A walking robot of 1.16 kg, loaded, stands on this left foot alone during a step. Datum: the ankle centre, 20 mm above the floor; x outward, y back, z up, in mm.

- Front of the ankle block: a free horn, 17 across, y −13.3 to −17.3, with four tapped M2 holes on a 13 circle. It turns on a stud, 5.95 across, that ends flush with it at y −17.3.
- Behind: a separate heel lug, 32 wide at its base, joins at y 41 with screws at x ±12.6, z −13.8.
- The block sweeps a radius of 16 as the foot rolls ±30°. The shin's two cheeks then dip to z −18 near x −9 and to z −18.8 near x 12, with the ankle's pitch at 0. The ankle also pitches ±55°; at 30° of pitch and full roll the outer cheek dips to about z −19.7, and at 55° to about z −20.1.
- The other foot is a mirror image about x −26.

The ankle servos stall at 0.49 N·m. The robot walks on a flat indoor table. One a year.

The ankle's own torque sets the length. At stall it can shift the ground force by 0.49 / (1.16 × 9.81) = 43 mm, so I let the sole reach 67.5 mm forward and 52 mm back. The width is 44 mm, which leaves 10 mm between the feet.

The foot is a PLA print, sole on the bed. The sole is 2.6 mm thick, to keep it under the ankle block. Rims 2.5 mm wide, with their tops 5.4 mm above the floor, stiffen its edges, and the toe end is a full instep about 11 mm high. Two dimples, 1.6 mm deep, make room for the shin's cheeks at full roll, but only while the ankle is pitched less than 5°. At 30° of pitch the outer cheek would run 0.7 mm into its dimple's floor, where 1 mm of sole is left; at 55° it would go right through. No deeper dimple cures that, so I ask the controller's designer to hold the roll within ±15° whenever the pitch is beyond 5° either way, and to set this before the ankle is first driven; a step takes 9°. The cheek's outer face is at x 23.5 and its end has a radius of 11, so it then reaches at most 23.5 sin 15° + 11 cos 15° = 16.7 mm down, and the sole's top is at 17.4.

The front lug is 5.7 mm thick and one with the sole; four M2 screws clamp it to the free horn. The heel lug is separate, because the block is lowered in and then slid forward against the front lug. It sits against a saddle with two spigots, and the saddle is hollowed round the block's sweep.

The part in CadQuery (millimetres):

```python
"""Left foot."""

import cadquery as cq

ANKLE_Z = 20
HORN_D = 17
HORN_FACE = 5
HORN_PCD = 13
HORN_HOLES = [(a * HORN_PCD / 8 ** 0.5, b * HORN_PCD / 8 ** 0.5) for a in (1, -1) for b in (1, -1)]
FIT = 0.2
GAP = 0.5
CLEAR_D = 2.3
PILOT_D = 1.6
COUNTERBORE_D = 4.4
LUG_SEAT = HORN_FACE + 2
SPIGOT_D = 4.4
SPIGOT_H = 1.2
PILOT_DEPTH = 6
STUD_D = 5.95
FREE_HORN_T = 4
FREE_HORN_SUNK = 1.2
BLOCK_FRONT = -14
ROLL_FACE = 40.5
FREE_HORN_Y = BLOCK_FRONT + FREE_HORN_SUNK - GAP
LUG_FRONT, LUG_BACK, LUG_R = -20.5, -14.8, 10
ROLL_ROOM = 17  # radius that the block sweeps as it rolls, with its gap
FOOT_W, FOOT_X, TOE_Y, HEEL_Y, TOE_R, HEEL_R, SOLE_T = 44, 1, -67.5, 52, 11, 15, 2.6
HEEL_TAPER = 2.5
INSTEP_ROWS = [(TOE_Y - 1, 9.4), (-44, 10.8), (-8, 11.6)]  # y, height of the crown
WELL_Y, RIM_W, RIM_H, RIM_END = -18.5, 2.5, 5.4, 32
DIMPLES, DIMPLE_L, DIMPLE_DEPTH = [(-15.5, -6), (7, 19)], 18, 1.6  # under the shin's cheeks, for full roll at up to 5 degrees of pitch; beyond that the controller is to hold the roll within 15
HEEL_W, HEEL_H = 32, 9
HEEL_SCREWS = [(k * 12.6, -13.8) for k in (1, -1)]

FREE_HORN_SEAT_Y = FREE_HORN_Y - FREE_HORN_T + HORN_FACE


def block(x, y, z):
    """A rectangular pad or pocket between the given limits."""
    return (
        cq.Workplane("XY")
        .box(x[1] - x[0], y[1] - y[0], z[1] - z[0])
        .translate((sum(x) / 2, sum(y) / 2, sum(z) / 2))
    )


def both(half):
    return -half, half


def turned(*steps):
    """A solid of revolution about z through (diameter, z) steps."""
    points = [(0, steps[0][1]), *((d / 2, z) for d, z in steps), (0, steps[-1][1])]
    return cq.Workplane("XZ").polyline(points).close().revolve(360, (0, 0, 0), (0, 1, 0))


def bore(places, *steps):
    """The tool for a stepped hole at each place, or a round boss."""
    tool = turned(*steps).val()
    return places.eachpoint(lambda loc: tool.moved(loc), True)


def heel_spots(y):
    return cq.Workplane("ZX", origin=(0, y, 0)).pushPoints([(z, x) for x, z in HEEL_SCREWS])


def instep(y, height):
    half, base = FOOT_W / 2 + 0.5, -ANKLE_Z - 1
    top = height - ANKLE_Z
    return (
        cq.Workplane("XZ", origin=(FOOT_X, y, 0))
        .spline([(-half, top - 6), (2.6 - half, top - 3.6), (-12, top - 1.1), (0, top), (12, top - 1.1), (half - 2.6, top - 3.6), (half, top - 6)])
        .lineTo(half, base)
        .lineTo(-half, base)
        .close()
        .val()
    )


def make_left_foot():
    sole, inner, outer = SOLE_T - ANKLE_Z, FOOT_X - FOOT_W / 2, FOOT_X + FOOT_W / 2

    toe = cq.Workplane(obj=cq.Solid.makeLoft([instep(*row) for row in INSTEP_ROWS]))
    toe = toe.cut(block((inner + RIM_W, outer - RIM_W), (WELL_Y, 0), (sole, 0)))
    # the rims run down before the shin's cheeks
    toe = toe.cut(
        cq.Workplane("YZ")
        .polyline([(WELL_Y, -8), (-11, RIM_H - ANKLE_Z), (0, RIM_H - ANKLE_Z), (0, -8)])
        .close()
        .extrude(FOOT_W, both=True)
    )

    # they run on along both edges, and stiffen the sole
    left, right = inner + RIM_W, outer - RIM_W
    rims = (
        cq.Workplane("YZ")
        .polyline([(WELL_Y, sole), (WELL_Y, RIM_H - ANKLE_Z), (10, RIM_H - ANKLE_Z), (RIM_END, sole)])
        .close()
        .extrude(FOOT_W, both=True)
        .cut(
            cq.Workplane("XY", origin=(0, 0, sole))
            .polyline([(left, TOE_Y), (right, TOE_Y), (right, 0), (right - HEEL_TAPER, HEEL_Y), (left + HEEL_TAPER, HEEL_Y), (left, 0)])
            .close()
            .extrude(RIM_H)
        )
    )

    foot = (
        cq.Workplane("XY", origin=(0, 0, -ANKLE_Z))
        .polyline([(inner, TOE_Y), (outer, TOE_Y), (outer, 0), (outer - HEEL_TAPER, HEEL_Y), (inner + HEEL_TAPER, HEEL_Y), (inner, 0)])
        .close()
        .extrude(ANKLE_Z)
        .edges("|Z").edges("<Y").fillet(TOE_R)
        .edges("|Z").edges(">Y").fillet(HEEL_R)
        .faces("<Z").edges().chamfer(0.5)
    )
    foot = foot.intersect(
        toe
        .union(block(both(FOOT_W), (-10, HEEL_Y + 1), (-ANKLE_Z - 1, sole)))
        .union(block(both(HEEL_W / 2), (ROLL_FACE + GAP - 8, ROLL_FACE + GAP), (sole, HEEL_H - ANKLE_Z)))  # saddle for the heel lug
        .union(rims)
    )
    foot = foot.cut(cq.Workplane("XZ", origin=(0, ROLL_FACE, 0)).circle(ROLL_ROOM - 0.3).extrude(10, both=True))
    for x in DIMPLES:
        foot = foot.cut(block(x, both(DIMPLE_L / 2), (sole - DIMPLE_DEPTH, sole)).edges("|Z").fillet(4))

    lug = (
        cq.Workplane("XZ", origin=(0, LUG_BACK, 0))
        .circle(LUG_R)
        .extrude(LUG_BACK - LUG_FRONT)
        .union(block(both(LUG_R), (LUG_FRONT, LUG_BACK), (sole, 0)))
    )
    foot = foot.union(lug)

    recess = HORN_D + 2 * FIT
    face = HORN_FACE - FREE_HORN_T + FREE_HORN_Y - LUG_BACK
    horn_seat = cq.Workplane("XZ", origin=(0, FREE_HORN_SEAT_Y, 0))
    foot = foot.cut(bore(horn_seat, (recess + 0.6, face), (recess, face + 0.3), (recess, HORN_FACE), (STUD_D + 1, HORN_FACE), (STUD_D + 1, HORN_FACE + GAP)))
    horn_screws = cq.Workplane("XZ", origin=(0, FREE_HORN_SEAT_Y - LUG_SEAT, 0)).pushPoints(HORN_HOLES)
    foot = foot.cut(bore(horn_screws, (CLEAR_D, HORN_FACE - LUG_SEAT), (CLEAR_D, 0), (COUNTERBORE_D, 0), (COUNTERBORE_D, 2)))

    # Two spigots locate and clock the heel lug; its tapping screws go into them
    heel_face = ROLL_FACE + GAP
    foot = foot.union(bore(heel_spots(heel_face), (SPIGOT_D, -0.5), (SPIGOT_D, SPIGOT_H - 0.3), (SPIGOT_D - 0.6, SPIGOT_H)))
    return foot.cut(bore(heel_spots(heel_face + SPIGOT_H), (PILOT_D, -PILOT_DEPTH - SPIGOT_H), (PILOT_D, -0.3), (PILOT_D + 0.6, 0)))


result = make_left_foot()
```
